A drone camera hangs from a round motor can, and this part closes the top of the can. Heights are from the upper face of the can's ring, positions from its axis.

- The ring is 34.5 mm outside with a 32.45 mm bore. This part keeps it central.
- Four posts, 4.6 mm in diameter, stand at (±8, ±10.2) and end at +2.9. The drone's damping plate is screwed to them and must lie flat on posts and lid together.
- Two M1.6 threaded posts at (-12.1, 5.5) and (12.1, -5.5) end at -1.0. The lid must stay shut while the gimbal is off the drone. Its screws have 90 degree countersunk heads, 3 mm across and 0.7 mm high.
- The circuit board below is 30.4 mm across and lies between -1.0 and -0.2. Plugs on it reach +1.35, and a 1.4 mm cable crosses a collar that ends at +0.3.
- Two leads leave on the axis through a rubber grommet, 8.9 mm across and 0.5 mm thick. Their plugs are 5.4 x 1.2 mm.
- Dry outdoor use; it shows. 800 a year.

The lid carries no weight, since the posts take the damping plate, so it can be thin. I turn it from 6061 bar, drill it and anodise it black.

The outside is 34.5 mm like the ring, and the top lies at +2.9, flush with the posts. A 1.1 mm top puts the underside at +1.8, which clears the plugs by 0.45 mm and the cable on its collar by 0.1 mm, so the top can't be thicker. Below the rim a spigot of 32.4 mm, 0.8 mm long, centres the ring. Its 30.9 mm bore clears the circuit board by 0.25 mm all round. Four 4.7 mm holes pass the posts and locate the lid.

The lead hole is 7 mm, enough for a plug that measures 5.5 mm across its corners. A 9 mm step, 0.6 mm deep, takes the grommet just below the surface. Two 1.8 mm holes with 3 mm countersinks let M1.6 screws sit flush, so they stay in place under the damping plate.

The part in OpenSCAD (millimetres):

```openscad
// Yaw cap. A lid, located by the four mounting posts. Its own two screws stay in when the gimbal is mounted.
// The upper face of the can's ring, the brief's zero height, is at z = 19.6 here.

$fn = 96;

eps = 0.01;
SLIP = 0.05;
EDGE = 0.2;
LEAD_IN = 0.3;
SMALL_CLEAR_D = 1.8;
SMALL_SINK_D = 3;
CAN_R = 17.25;
YAW_RING_TOP = 19.6;
YAW_TOP = 22.5;
CAN_HOLES = [for (s = [[1, 1], [-1, 1], [-1, -1], [1, -1]]) [s[0] * 8, s[1] * 10.2]];
SPIGOT_R = 16.2;
SPIGOT_BORE_R = 15.45;
SPIGOT_H = 0.8;
MOUNT_R = 2.3;
CAP_WALL = 1.1;
INLET_R = 3.5;
INLET_STEP_R = 4.5;
INLET_STEP = 0.6;
BOARD_POSTS = [for (s = [[1, 1], [-1, 1], [-1, -1], [1, -1]]) [s[0] * 12.1, s[1] * 5.5]];
CAP_HOLES = [BOARD_POSTS[1], BOARD_POSTS[3]];

// Half section: [r, z] or [r, z, chamfer]
YAW_CAP = [
    [INLET_R, YAW_TOP - CAP_WALL],
    [SPIGOT_BORE_R, YAW_TOP - CAP_WALL],
    [SPIGOT_BORE_R, YAW_RING_TOP - SPIGOT_H],
    [SPIGOT_R, YAW_RING_TOP - SPIGOT_H, LEAD_IN],
    [SPIGOT_R, YAW_RING_TOP],
    [CAN_R, YAW_RING_TOP, 0.4],
    [CAN_R, YAW_TOP, 0.6],
    [INLET_STEP_R, YAW_TOP, EDGE],
    [INLET_STEP_R, YAW_TOP - INLET_STEP],
    [INLET_R, YAW_TOP - INLET_STEP]
];

function point(p) = [p[0], p[1]];

// The point at a distance from a, on the way to b.
function toward(a, b, distance) = a + (b - a) * distance / norm(b - a);

// The profile with its chamfers cut.
function corners(profile) =
    let (n = len(profile))
    [for (k = [0 : n - 1])
        let (p = point(profile[k]),
             before = point(profile[(k + n - 1) % n]),
             after = point(profile[(k + 1) % n]),
             cut = len(profile[k]) > 2 ? profile[k][2] : 0)
        each (cut > 0 ? [toward(p, before, cut), toward(p, after, cut)] : [p])];

// Clearance hole with a 90 degree countersink, down from z = 0.
module sunk(depth, d, sink) {
    translate([0, 0, -depth - eps])
        cylinder(h = depth + 2 * eps, d = d);
    translate([0, 0, -(sink - d) / 2])
        cylinder(h = (sink - d) / 2 + eps, r1 = d / 2, r2 = sink / 2 + eps);
}

difference() {
    rotate_extrude($fn = 192)
        polygon(corners(YAW_CAP));

    for (p = CAN_HOLES)
        translate([p[0], p[1], YAW_TOP - CAP_WALL - eps])
            cylinder(h = CAP_WALL + 2 * eps, r = MOUNT_R + SLIP);

    for (p = CAP_HOLES)
        translate([p[0], p[1], YAW_TOP])
            sunk(CAP_WALL, SMALL_CLEAR_D, SMALL_SINK_D);
}
```
